Two 12 × 69 mm punches slit strip through an open window in a sprung steel plate 28 mm thick, and something must guide them there and hold the strip back as they withdraw, with 13.6 kN in all. Take the datum midway between the punches, x along their long sides: they centre on x = ±44, y = 0. The window runs over x = ±103 from y = -36 to 41, and on to x = ±129 between y = 4 and 41 only. The strip side must be flush with the plate's face; behind the plate there is 32 mm of room, shrinking to 19 mm as it moves. It works in oil, and 12 are needed a year.

The guide is a bridge: a bar 32 mm wide through the window, with feet on the plate's back. O1, milled, hardened to 56 HRC and ground, resists the rubbing punches. The two slots are wire-cut after hardening, with 0.05 mm a side.

The body is 204 mm long, 1 mm clear at each end of the window, and 46 mm high: 28 mm to lie flush and 18 mm behind. That leaves 1 mm at the closest approach. Half the load on each side bends it with 6.8 kN × 70 mm = 476 N·m. Beside a slot, where 19.9 mm of width remains, that is 68 MPa.

Stripping pulls the feet off the plate, so an M8 screw holds each at x = ±114, its head sunk below the surface. An 8 mm dowel at x = ±134 fixes each foot's place. Both sit at y = -5, on the side where the window leaves solid plate.

The part in build123d (millimetres):

```python
"""Slitting guide."""

from collections import namedtuple
from build123d import *

Rect = namedtuple("Rect", "x y length width radius", defaults=[0])


def grown(rect, by):
    return Rect(rect.x, rect.y, rect.length + 2 * by, rect.width + 2 * by, rect.radius + by)


def both(*items):
    """Places or rectangles on both sides of the strip's centre line."""
    return [i._replace(y=side * i.y) if isinstance(i, Rect) else (i[0], side * i[1]) for i in items for side in (-1, 1)]


STRIPPER_T = 28
PITCH, FIRST_STATION = 74, 450
STATION = [FIRST_STATION - n * PITCH for n in range(14)]
BETWEEN = [x - PITCH / 2 for x in STATION]
CLEAR = {6: 6.6, 8: 9, 10: 11}
COUNTERBORE = {6: 11, 8: 14, 10: 17.5}
SHORT_DOWEL_D = 8
DOWEL_TIGHT = -0.01
SLIT_PUNCH = Rect(BETWEEN[6], 44, 12, 69, 1)
WINDOW_PLAY = 0.05
BRIDGE, BRIDGE_SPAN, FOOT_T, FOOT_GRIP = Rect(0, 0, 288, 32), 204, 18, 9
BRIDGE_H = FOOT_T + STRIPPER_T
BRIDGE_SLOTS = [grown(Rect(r.y, 0, r.width, r.length, r.radius), WINDOW_PLAY) for r in both(SLIT_PUNCH)]
FOOT_SCREWS, FOOT_DOWELS = [[(side * x, -5) for side in (-1, 1)] for x in (114, 134)]


def holes(places, d, z=0, depth=None):
    """Holes from the face at z; through, without a depth."""
    if places:
        with Locations(*[(x, y, z) for x, y in places]):
            Hole(d / 2, depth)


def prisms(rects, z, height, mode=Mode.SUBTRACT):
    for r in rects:
        with BuildSketch(Plane(origin=(r.x, r.y, z))) as sketch:
            RectangleRounded(r.length, r.width, r.radius) if r.radius else Rectangle(r.length, r.width)
        extrude(sketch.sketch, amount=height, mode=mode)


with BuildPart() as guide:
    prisms([BRIDGE], 0, FOOT_T, Mode.ADD)
    prisms([BRIDGE._replace(length=BRIDGE_SPAN)], 0, BRIDGE_H, Mode.ADD)
    prisms(BRIDGE_SLOTS, 0, BRIDGE_H)
    holes(FOOT_SCREWS, CLEAR[8])
    holes(FOOT_SCREWS, COUNTERBORE[8], 0, FOOT_T - FOOT_GRIP)
    holes(FOOT_DOWELS, SHORT_DOWEL_D + DOWEL_TIGHT)

result = guide.part
```
